- Needed: 300 a year, to seal a ring of magnets on a shaft away from ultra-high vacuum.
- Datum: the face of a 12.5 mm disc on the 316L shaft, which closes the front. Behind it is a spigot 11.76 mm across and 1.5 long.
- Contents: magnets and hub, from 1.5 to 27.5 mm, reaching a radius of 5.87.
- At the rear the shaft's stem, 4.96 mm, passes out.
- It spins inside a fixed bore of 13 mm. A bearing begins at 29.5.
- The magnets' pull falls quickly with distance to their partners outside that bore.
- One bar of trapped gas inside, vacuum outside; bake at 250 °C. Both ends must be helium-tight.

Between the magnets and the fixed bore there are only 0.63 mm, to be shared between wall and running gap. I give 0.35 mm to the wall and 0.25 mm to the gap, with 0.03 mm left over the magnets. One bar inside makes a hoop stress of only 0.1 x 5.9 / 0.35 = 1.7 MPa.

The material is 316L: non-magnetic, so it doesn't shunt the field, and the same as the shaft, so a bake doesn't strain the seams. It is turned as a cup from bar, with the end wall in one piece.

Both ends are laser welded. The lip has the disc's own diameter of 12.5 mm and butts on it; the 5 mm hole in the 1.1 mm end wall fits closely round the stem. The inside leaves 0.2 mm behind the magnets. At 28.8 mm long, the sleeve ends 0.7 mm short of the bearing.

CAD program (build123d, mm):

```python
"""Rotor sleeve."""

from build123d import *

STEM_D = 5
MAGNET_L = 20
END_GAP = 0.1
BOSS_L = 6
HUB_L = BOSS_L + MAGNET_L
SLEEVE_D, SLEEVE_BORE, SLEEVE_END = 12.5, 11.8, 1.1
LID_SPIGOT = 1.5
SLEEVE_L = LID_SPIGOT + HUB_L + 2 * END_GAP + SLEEVE_END
UP = (Align.CENTER, Align.CENTER, Align.MIN)
CUT = Mode.SUBTRACT


def disc(d, start, end, mode=Mode.ADD):
    with Locations((0, 0, start)):
        Cylinder(d / 2, end - start, align=UP, mode=mode)


with BuildPart() as sleeve:
    disc(SLEEVE_D, 0, SLEEVE_L)
    disc(SLEEVE_BORE, 0, SLEEVE_L - SLEEVE_END, CUT)
    Hole(STEM_D / 2)

result = sleeve.part
```
